- Job: turned by a finger knob, this shaft tilts a table through a brass gear sector and must hold it when the knob is let go.
- Sector: 294 teeth on the full circle, slanted to suit a right-hand thread, normal module 0.6, 20° flanks, pitch radius 88.2 mm. The shaft's centreline is 94 mm from the sector's centre, in line with x = 0. Its bearings shift 0.3 mm each way to set the mesh.
- Knob-side bush: 6 mm bore that may close by 0.02 mm when pressed in, from x = 30.5 to 37.5. Its 12 mm flange takes thrust at x = 30.5.
- Far bush: 5 mm bore, 7 mm deep. Its mouth, flat from 5 to 7 mm diameter, takes thrust at x = -29.5. It is screwed up against the shaft, backed off by 0.02 mm for end play and locked.
- Knob: 6 mm bore, 13 mm deep, starting at x = 45, with an M3 set screw at x = 49.
- It is fitted from the knob side through a 13.5 mm bore.
- One turn may tilt the table 2° at most.
- Fingers reach 0.35 N m against a stop, giving nearly 300 N of thrust.
- Greased, indoors, 500 a year.

The centre distance leaves 94 - 88.2 = 5.8 mm, so the pitch diameter is 11.6 mm. One start then gives 360 / 294 = 1.22° a turn and a lead angle of 3.0°, low enough to hold by friction. The thread is 12.8 mm over its tips and passes the 13.5 mm bore.

I make it in one piece from stainless 303, turned and threaded in one chucking, so that thread and journals run true to each other. The thread is 14 mm long. On both sides the shaft drops to 7.2 mm, well below the thread's root, so the tool runs out freely.

An 11.5 mm collar bears on the near flange, and the end of the 7.2 mm neck bears on the far bush. That smaller face carries 290 / 18.8 = 15 MPa. The journals are 5.95 and 4.97 mm, which leaves 0.03 mm of play even after the near bush closes up. A 6 mm long flat under the set screw keeps the knob from slipping.

The model, in FreeCAD:

```python
"""Lower worm, drawn upright: z here is x in the brief, with the knob's end up."""

import FreeCAD as App
import Part
from FreeCAD import Vector
from math import asin, cos, pi, radians, tan

PLAY = 0.03
SHAFT_PLAY = 0.05  # pressing closes a worm bush by up to 0.02
EDGE, LEAD_IN = 0.5, 0.3
SIDE = 65
HALF = SIDE / 2
MODULE, FLANK, BACKLASH = 0.6, 20, 0.05  # normal module; the backlash is taken up when the mesh is set
SHAFT_D, SHAFT_END, FLAT, FLAT_L = 6, 57, 2, 6
WORM_L, NECK_D, COLLAR_D, COLLAR_L = 14, 7.2, 11.5, 2
TAIL_X, JOURNAL_D, JOURNAL_L = -29.5, 5, 6  # the worm's far shoulder and journal
FLANGE_T = 2
KNOB_X = 45
KNOB_NECK_L = 8
COLLAR_X = HALF - FLANGE_T


class Stage:
    """Pitch diameter, angle of the flat about z, lead angle and lead of the worm."""

    def __init__(self, worm_d, flat_side):
        self.worm_d, self.flat_side = worm_d, flat_side
        self.helix = asin(MODULE / worm_d)
        self.lead = pi * MODULE / cos(self.helix)


LOWER = Stage(worm_d=11.6, flat_side=180)


def profile(points):
    """A face in the XZ plane from its (x, z) corners."""
    corners = [Vector(x, 0, z) for x, z in points]
    return Part.Face(Part.makePolygon(corners + corners[:1]))


def turned(outline):
    """A solid of revolution about z from its (diameter, z) corners."""
    face = profile([(d / 2, z) for d, z in outline])
    return face.revolve(Vector(0, 0, 0), Vector(0, 0, 1), 360)


def land(d, z0, z1, first=0, last=0):
    """Corners of one turned diameter from z0 up to z1, with a chamfer at either end."""
    corners = [(d - 2 * first, z0), (d, z0 + first), (d, z1 - last), (d - 2 * last, z1)]
    return list(dict.fromkeys(corners))


def solid(outline):
    return turned([(0, outline[0][1]), *outline, (0, outline[-1][1])])


def worm_outline(s):
    tip = s.worm_d + 2 * MODULE
    run_out = (WORM_L + tip - NECK_D) / 2
    return (land(JOURNAL_D - PLAY, TAIL_X - JOURNAL_L, TAIL_X, LEAD_IN) + land(NECK_D, TAIL_X, -run_out)
            + land(tip, -WORM_L / 2, WORM_L / 2) + land(NECK_D, run_out, COLLAR_X - COLLAR_L)
            + land(COLLAR_D, COLLAR_X - COLLAR_L, COLLAR_X) + land(SHAFT_D - SHAFT_PLAY, COLLAR_X, SHAFT_END, 0, EDGE))


def tooth_gap(radius, backlash=0):
    """Section of a gap as (radius, half width), from the root to beyond the tip."""
    side = [(radius + h, pi * MODULE / 4 + backlash / 2 + h * tan(radians(FLANK))) for h in (-1.25 * MODULE, 1.2 * MODULE)]
    return [(r, -w) for r, w in side] + side[::-1]


s = LOWER

# one turn, right-handed
path = Part.Wire(Part.makeHelix(s.lead, s.lead, s.worm_d / 2))
section = profile(tooth_gap(s.worm_d / 2, BACKLASH)).OuterWire
groove = path.makePipeShell([section], True, True)

worm = solid(worm_outline(s))
turns = int(WORM_L / 2 / s.lead) + 2
for i in range(-turns, turns):
    worm = worm.cut(groove.translated(Vector(0, 0, i * s.lead)))

flat = Part.makeBox(SHAFT_D, SHAFT_D, FLAT_L,
                    Vector(FLAT, -SHAFT_D / 2, KNOB_X + KNOB_NECK_L / 2 - FLAT_L / 2))
worm = worm.cut(flat.rotated(Vector(0, 0, 0), Vector(0, 0, 1), s.flat_side))

result = worm
Part.show(result)
```
